Each of the two side gears in a robot's wrist is turned by a toothed belt. This is the wheel that the belt runs on, 600 a year.
- Gear: a plain hub, 22 mm across and 14.5 long, stands on the gear's back, which is the datum.
- Belt: T5, 10 mm wide, its middle 9 mm from the datum.
- The belt comes from a 26-tooth wheel, and both must turn at the same speed.
- A loose flange, 45 mm across, is held against the hub's outer end and has to guide the belt there.
- Torque between belt and gear: up to 2.25 N·m either way.
- Nothing may stand up into the belt.

Equal speed means 26 teeth here too. That is a standard section, so the pulley is sawn from toothed aluminium bar, faced, and reamed to 22 mm for the gear's hub. No teeth have to be cut.

It is 14.5 mm long, the same as the hub, so the flange closes against both. The belt covers the part from 4 to 14 mm off the gear.

An M4 set screw locks the pulley to the hub. Peak torque puts 2.25 / 0.011 ≈ 205 N on it at the hub's surface. Beside the belt at most 4 mm is free, too little for an M4 hole with metal round it, so the screw lies under the belt, 6 mm from the gear. Its hole opens in a groove. A 6 mm screw ends at radius 17 mm, 1.3 mm below the groove's floor, so the belt's teeth pass over it.

CAD program (build123d, mm):

```python
"""Wrist pulley. z runs along its axis, away from the gear; the gear's back, the brief's datum, lies at z = 27."""

import math
from collections import namedtuple
from build123d import *

Round = namedtuple("Round", "outer bore edge", defaults=([], 0.5))  # a turned piece: steps (diameter, from z, to z), and its chamfer
Drill = namedtuple("Drill", "at along d depth tap thread sink ream blind", defaults=(0, 0, 0, False, False))
PITCH = {2: 0.4, 2.5: 0.45, 3: 0.5, 4: 0.7, 5: 0.8, 6: 1, 20: 1.5, 25: 1.5}
UP = (0, 0, 1)
LOW = (Align.CENTER, Align.CENTER, Align.MIN)


def sin(degrees):
    return math.sin(math.radians(degrees))


def cos(degrees):
    return math.cos(math.radians(degrees))


def polar(radius, angle, centre=(0, 0)):
    return centre[0] + radius * cos(angle), centre[1] + radius * sin(angle)


def tapped(at, along, size, thread, blind=False):
    """A tapped hole; a blind one is drilled three pitches deeper than its thread."""
    return Drill(at, along, round(size - PITCH[size], 2), thread + 3 * PITCH[size] * blind, size, thread)


BELT_PITCH = 5
BELT_LINE = 0.425
BELT_GROOVE = (3.3, 1.5, 1.95)
MOTOR_PULLEY_TEETH, WRIST_TEETH, ELBOW_TEETH = 12, 26, 36
MOTOR_PULLEY_R, WRIST_R, ELBOW_R = (teeth * BELT_PITCH / (2 * math.pi) for teeth in (MOTOR_PULLEY_TEETH, WRIST_TEETH, ELBOW_TEETH))
FORE_LANE = 36
PULLEY_FACE = 11
MITRE_BACK = 27
MITRE_HUB_D = 22
MITRE_END = FORE_LANE + PULLEY_FACE / 2
WRIST_PULLEY = Round([(2 * (WRIST_R - BELT_LINE), MITRE_BACK, MITRE_END)], [(MITRE_HUB_D, MITRE_BACK, MITRE_END)])
WRIST_SET_Z = 33


def set_screw_hole(size, outside, bore, z):
    return tapped((outside / 2, 0, z), (-1, 0, 0), size, (outside - bore) / 2 + 1)


WRIST_PULLEY_HOLES = [set_screw_hole(4, 2 * WRIST_R, MITRE_HUB_D, WRIST_SET_Z)]


def contour(steps, edge, inside=False):
    """(radius, z) along a turned outside or bore, with a chamfer on every edge that stands out."""
    inward, points = 1 if inside else -1, []
    for k, (d, start, end) in enumerate(steps):
        for z, way, other in ((start, 1, k - 1), (end, -1, k + 1)):
            drop = (steps[other][0] - d) / 2 * inward if 0 <= other < len(steps) else 2 * edge
            size = min(edge, drop / 2)
            points += [(d / 2 + inward * size, z), (d / 2, z + way * size)][::way] if size > 0 else [(d / 2, z)]
    return points


def half_section(piece):
    outer = contour(piece.outer, piece.edge)
    inner = contour(piece.bore, piece.edge, inside=True) or [(0, outer[0][1]), (0, outer[-1][1])]
    with BuildSketch(Plane.XZ) as section:
        Polygon(*outer, *inner[::-1], align=None)
    return section.sketch


def drill(holes):
    for hole in holes:
        with Locations(Plane(hole.at, z_dir=hole.along).location):
            if hole.depth > hole.thread:
                Cylinder(hole.d / 2, hole.depth, align=LOW, mode=Mode.SUBTRACT)
            if hole.tap:
                Cylinder(hole.tap / 2, hole.thread, align=LOW, mode=Mode.SUBTRACT)
            if hole.sink:
                Cone(hole.sink / 2, 0, hole.sink / 2, align=LOW, mode=Mode.SUBTRACT)


def pulley_points(teeth):
    """The section of T5 pulley stock, the first groove on +x."""
    tip = teeth * BELT_PITCH / (2 * math.pi) - BELT_LINE
    mouth, floor, depth = BELT_GROOVE
    corners = [(tip, -mouth), (tip - depth, -floor), (tip - depth, floor), (tip, mouth)]
    return [polar(r, 360 * k / teeth + math.degrees(math.asin(width / 2 / r))) for k in range(teeth) for r, width in corners]


def pulley_outline(teeth):
    return Face(Wire.make_polygon(pulley_points(teeth)))


def cut_teeth(outline, step):
    """Leaves the outline standing of one step of a turned blank."""
    d, start, end = step
    with BuildSketch(Plane.XY.offset(start)) as gaps:
        Circle(d / 2 + 1)
        add(outline, mode=Mode.SUBTRACT)
    extrude(gaps.sketch, end - start, dir=UP, mode=Mode.SUBTRACT)


piece = WRIST_PULLEY
step = 0
outline = pulley_outline(WRIST_TEETH)
holes = WRIST_PULLEY_HOLES

with BuildPart() as wheel:
    revolve(half_section(piece), Axis.Z)
    drill(holes)
    cut_teeth(outline, piece.outer[step])

result = wheel.part
```
